- Closes the openings in a drone's dome, and lets cooling air in for the engine. Crews take it off to change batteries.
- Datum: the dome's centre axis. Its crown has a 260 mm radius out to 50° from the axis; below that a 40 mm shoulder runs down to a rim 413 mm across, 105.5 mm below the top.
- Openings, each 96 mm wide: batteries, from 146 to 52 mm ahead of the axis; engine air, from 38 mm ahead to 38 mm behind.
- M3 threads on the centre line: 177 mm ahead, leaning 43° forward, and 80 mm behind, leaning 18° back.
- Behind the axis, beyond a radius of 128 mm, the dome is cut away for a hot-air outlet, from 44 mm left of the centre line to 93 mm right of it, seen from the front. Stay clear of it.
- The engine draws up to 35 L/s.
- Sun, spray and drops of petrol; 0 to 40 °C.
- 60 a year.

A skin that follows the dome needs no frame of its own. Polycarbonate sheet is vacuum-formed to the dome's shape, raised by 0.1 mm, and trimmed to a strip 108 mm wide. That laps each opening by 6 mm a side. The wall is 1 mm after forming. Both faces are painted, because petrol attacks bare polycarbonate. The paint goes on after trimming and must cover the cut edges, slots and holes too, where cracks start.

The strip runs from the front rim to 114 mm behind the axis. On the centre line that is 14 mm short of the cut for the hot outlet, but one corner comes much closer to the cut's curved edge. A strip that ended at 116 mm would clear it there by only 0.05 mm, less than the trimming tolerance and the 0.5 mm play of the screws, so the corner could stand out over the cut. Ending at 114 mm leaves 1.9 mm: 0.5 mm for the play and 1.4 mm for trimming.

Six slots of 82 x 7 mm lie over the engine's opening only, so the batteries stay covered. Their area is 3,380 mm²; if all 35 L/s came this way, the air would enter at about 10 m/s. The 13 mm edges beside them keep the strip in one piece, and the 5 mm bars between them tie those edges together. Two 4 mm holes, square to the surface, take the screws, so a battery change means undoing two.

The model, in FreeCAD:

```python
"""Hatch. The z axis is the dome's centre axis, with the rim at z = 476.5; ahead is -y."""

import math

import FreeCAD as App
import Part
from FreeCAD import Vector

UP = Vector(0, 0, 1)


def polar(r, angle):
    return r * math.cos(math.radians(angle)), r * math.sin(math.radians(angle))


RING_TOP = 476
DOME_Z, DOME_TOP, DOME_R, DOME_CORNER, DOME_TURN = RING_TOP + 0.5, 582, 260, 40, 50
HATCH_W, HATCH_WALL, HATCH_LIFT = 108, 1, 0.1
HATCH_END = 114  # one rear corner stays 1.9 clear of the dome's cut, which begins at a radius of 128
HATCH_VENTS = range(-30, 31, 12)
HATCH_VENT = (82, 7)
HATCH_SCREW_ANGLE = 270
DOME_SCREW_LEAN = 43
ANCHOR_LEAN = 18


def lean(angle, toward):
    """A direction that leans by angle from +z toward the azimuth."""
    return Vector(*polar(math.sin(math.radians(angle)), toward), math.cos(math.radians(angle)))


def dome_hole(d, azimuth, slope=DOME_SCREW_LEAN):
    normal = lean(slope, azimuth)
    at = Vector(0, 0, DOME_TOP - DOME_R) + normal * DOME_R
    return Part.makeCylinder(d / 2, 10, at - normal * 5, normal)


def slot(length, width, y, z0, z1):
    r = width / 2
    x = length / 2 - r
    a, b = Vector(-x, y - r, z0), Vector(x, y - r, z0)
    c, d = Vector(x, y + r, z0), Vector(-x, y + r, z0)
    wire = Part.Wire([
        Part.LineSegment(a, b).toShape(),
        Part.Arc(b, Vector(x + r, y, z0), c).toShape(),
        Part.LineSegment(c, d).toShape(),
        Part.Arc(d, Vector(-x - r, y, z0), a).toShape(),
    ])
    return Part.Face(wire).extrude(Vector(0, 0, z1 - z0))


def dome_solid(lift):
    """All under the dome's outer face, raised by lift: a crown and a tighter shoulder."""
    def on_arc(centre, r, angle):
        x, z = polar(r, angle)
        return centre + Vector(x, 0, z)

    crown = Vector(0, 0, DOME_TOP - DOME_R)
    shoulder = on_arc(crown, DOME_R - DOME_CORNER, 90 - DOME_TURN)
    r = DOME_CORNER + lift
    rim_angle = math.degrees(math.asin((DOME_Z - shoulder.z) / r))
    top = Vector(0, 0, DOME_TOP + lift)
    knee = on_arc(shoulder, r, 90 - DOME_TURN)
    rim = Vector(shoulder.x + math.sqrt(r**2 - (DOME_Z - shoulder.z) ** 2), 0, DOME_Z)
    foot = Vector(0, 0, DOME_Z)
    wire = Part.Wire([
        Part.Arc(top, on_arc(crown, DOME_R + lift, 90 - DOME_TURN / 2), knee).toShape(),
        Part.Arc(knee, on_arc(shoulder, r, (90 - DOME_TURN + rim_angle) / 2), rim).toShape(),
        Part.LineSegment(rim, foot).toShape(),
        Part.LineSegment(foot, top).toShape(),
    ])
    return Part.Face(wire).revolve(Vector(0, 0, 0), UP, 360)


hatch = dome_solid(HATCH_LIFT + HATCH_WALL).cut(dome_solid(HATCH_LIFT))
hatch = hatch.common(Part.makeBox(HATCH_W, HATCH_END + DOME_R, DOME_TOP + 5 - DOME_Z,
                                  Vector(-HATCH_W / 2, -DOME_R, DOME_Z)))
cuts = [slot(*HATCH_VENT, y, DOME_Z, DOME_TOP + 5) for y in HATCH_VENTS]
cuts.append(dome_hole(4, HATCH_SCREW_ANGLE))
cuts.append(dome_hole(4, HATCH_SCREW_ANGLE - 180, ANCHOR_LEAN))

result = hatch.cut(cuts)
Part.show(result)
```
